This part houses the steering bearings of a walk-behind lifting machine, in a welded neck above the rear wheel. Heights are from the underside of the neck's lower plate. The neck's side plates stand 72 mm apart, and its upper plate's top face is at +183. A 32010 taper bearing (50 x 80 x 20) has its lower face at −31, and a 32007 (35 x 62 x 18) has its top at +183. A 60 x 80 x 8 shaft seal, which turns with the shaft and has its lip on the outside, fills −40 to −32, and the turning fork starts at −48. Braking puts about 8 kN sideways on the lower bearing and 5 kN on the upper, in wet grit. We need 200 a year.

The upper bearing fits between the side plates, but the 80 mm lower one doesn't. So the tube is 72 mm outside within the neck, with a 94 mm collar that hangs 40 mm below it. The collar leaves 7 mm of wall around the lower seat and bears against the neck's lower plate, so the wheel's upward load doesn't hang on the weld alone.

I turn it from thick S355 tube, which welds readily to the neck. One 29 mm deep bore, slightly wider at its mouth, takes both seal and lower cup, since both are 80 mm outside. The upper seat is 18 mm deep with 5 mm of wall, and the bore between them is 56 mm, which leaves a shoulder for the upper cup. Both seats are 0.03 mm under the cups' size for a press fit. They are bored to size after welding, because the heat would pull finished seats out of round and out of line.

The lower cup goes in through the 8 mm of bore on which the seal's lip runs. If the seat's 79.97 mm ran right to the mouth, the cup would be pressed through there with 0.03 mm of interference, which can score the lip's track and let grit into the bearing. So the first 9 mm of that bore are 80.05 mm, which clears the cup by 0.05 mm. They are bored together with the seats, after welding, and finished to Ra 0.8 µm or better.

The model, in FreeCAD:

```python
"""Steering tube."""

import FreeCAD as App
import Part
from FreeCAD import Vector

SEAT_FIT = 0.03
TRACK_PLAY = 0.05  # the seal's track clears the lower cup, which would score it on the way in
CHAMFER = 0.8
COLUMN_HALF = 48
CHEEK = 12
GAP_HALF = COLUMN_HALF - CHEEK
NECK_BOTTOM = 318
NECK_TOP = 501
LOWER_BEARING, STEER_BEARING, STEER_SEAL = (50, 80, 20), (35, 62, 18), (60, 80, 8)  # 32010 below, 32007 above
STEER_MOUTH = 278
STEER_COLLAR = 94
STEER_SHOULDER = STEER_MOUTH + STEER_SEAL[2] + 1


def spun(points):
    """A profile of (radius, z) turned about z."""
    wire = Part.makePolygon([Vector(r, 0, z) for r, z in [*points, points[0]]])
    return Part.Face(wire).revolve(Vector(0, 0, 0), Vector(0, 0, 1), 360)


def make_steering_tube():
    """The seal and the 32010 cup sit in its collar under the neck, and the 32007 cup in its top.

    z runs up from the tube's lower end, 40 below the underside of the neck's lower plate; the heights among the constants count from the floor.
    """
    long, collar, c = NECK_TOP - STEER_MOUTH, NECK_BOTTOM - STEER_MOUTH, CHAMFER
    low, deep = (LOWER_BEARING[1] - SEAT_FIT) / 2, STEER_SHOULDER + LOWER_BEARING[2] - STEER_MOUTH
    track, step = (LOWER_BEARING[1] + TRACK_PLAY) / 2, STEER_SHOULDER - STEER_MOUTH
    seat, neck, wide = (STEER_BEARING[1] - SEAT_FIT) / 2, STEER_BEARING[1] / 2 - 3, STEER_BEARING[2]
    return spun([(track + c, 0), (STEER_COLLAR / 2, 0), (STEER_COLLAR / 2, collar), (GAP_HALF, collar), (GAP_HALF, long), (seat + c, long), (seat, long - c),
                 (seat, long - wide), (neck, long - wide), (neck, deep + 3), (GAP_HALF, deep + 3), (GAP_HALF, deep), (low, deep), (low, step),
                 (track, step), (track, c)])


result = make_steering_tube()
Part.show(result)
```
